In each arm of a spraying drone a short link joins the frame's cast socket to the cast hinge of the folding arm.

1. Socket and hinge each have a 48.3 mm bore for a bonded joint. The socket's is 60 mm deep and the hinge's 38 mm, and their mouths meet.
2. Measured from the socket's floor, M4 pin screws enter at 42 mm from both sides, and at 78 mm from above and below.
3. The rotor lifts with up to 460 N, 660 mm beyond the mouths.
4. Power leads and a hose pass through and need a clear bore of 36 mm.
5. Spray can get in; the part may not corrode under the adhesive.
6. 6,000 are needed a year, at low cost.

The bores fix the outside at 48 mm, which leaves 0.15 mm all round for the adhesive. The two seats together are 98 mm deep, so the tube is 98 mm long and fills both.

What remains is material and wall. Where the mouths meet, the moment is 460 × 660 = 304,000 N mm. A 2 mm wall gives a modulus of 3,191 mm³ and 95 MPa. The screw holes above and below weaken the tube to 2,795 mm³; even if it still carried everything there, the stress would be 106 MPa. 6061-T6 has ample margin, so carbon fibre would only add cost to so short a piece. The bore is 44 mm, more than the leads and hose need.

It is sawn from drawn tube. The four 4.5 mm holes are drilled in a jig, because they must meet the threads in two castings. Anodising protects it and gives the adhesive a sound surface.

The model, in CadQuery:

```python
"""Inner tube."""

import math
import cadquery as cq

CLEAR = {3: 3.4, 4: 4.5, 5: 5.5, 6: 6.6}
FOLD_X = 492
FRAME = 222
CORNER_X = FRAME * math.sqrt(2)
TUBE_D = 48
TUBE_WALL = 2
SOCKET_END = 126
SOCKET_DEPTH = 60
SOCKET_SCREW = 108
KNUCKLE_SEAT = -14
KNUCKLE_SCREW = -34
INNER_START = CORNER_X + SOCKET_END - SOCKET_DEPTH


def pin_hole(x, plane):
    """A screw's clearance hole through both walls, along the plane's normal."""
    return cq.Workplane(plane).center(x, 0).circle(CLEAR[4] / 2).extrude(TUBE_D, both=True)


INNER_TUBE_L = round(FOLD_X + KNUCKLE_SEAT - INNER_START)

result = (
    cq.Workplane("YZ")
    .circle(TUBE_D / 2)
    .circle(TUBE_D / 2 - TUBE_WALL)
    .extrude(INNER_TUBE_L)
    .cut(pin_hole(CORNER_X + SOCKET_SCREW - INNER_START, "XZ"))
    .cut(pin_hole(FOLD_X + KNUCKLE_SCREW - INNER_START, "XY"))
)
```
